We need a seal between a steel socket and the painted top of a filtration unit, to keep spilled samples out of the housing.

The socket passes through a hole 20.6 mm across and is pulled down by a nut from below. Under its 33 mm flange is a step, 26 mm in diameter and 0.8 mm high, which bears on the sheet. The seal lives in the ring-shaped space round that step, below the flange. Metal takes the nut's load.

It meets water, disinfectant and ethanol wipes at 5 to 40 °C and is never autoclaved. There are three sockets per unit and 1,000 units a year, so 3,000 seals.

Because the step sets the gap at 0.8 mm, the only real choices are thickness, width and rubber. A flat washer cut from 1 mm sheet is squeezed by 0.2 mm, or 20%, however hard the nut is tightened.

The bore is 26 mm, so the step centres it. The outside is 32 mm, just inside the flange before tightening. Rubber keeps its volume, so at 0.8 mm the washer spreads to about 33 mm. That fills the gap to the flange's edge and leaves no groove where a sample could collect.

EPDM suits water and ethanol. A steel-rule die cuts the washers from sheet, which needs no mould. The sheet must be of even thickness, because 0.1 mm too little would halve the squeeze.

The model, in FreeCAD:

```python
"""Socket seal."""

import FreeCAD as App
import Part
from FreeCAD import Vector

SEAL_BORE = 26
SEAL_D = 32
SEAL_T = 1

outer = Part.makeCylinder(SEAL_D / 2, SEAL_T)
bore = Part.makeCylinder(SEAL_BORE / 2, SEAL_T)

result = outer.cut(bore)
Part.show(result)
```
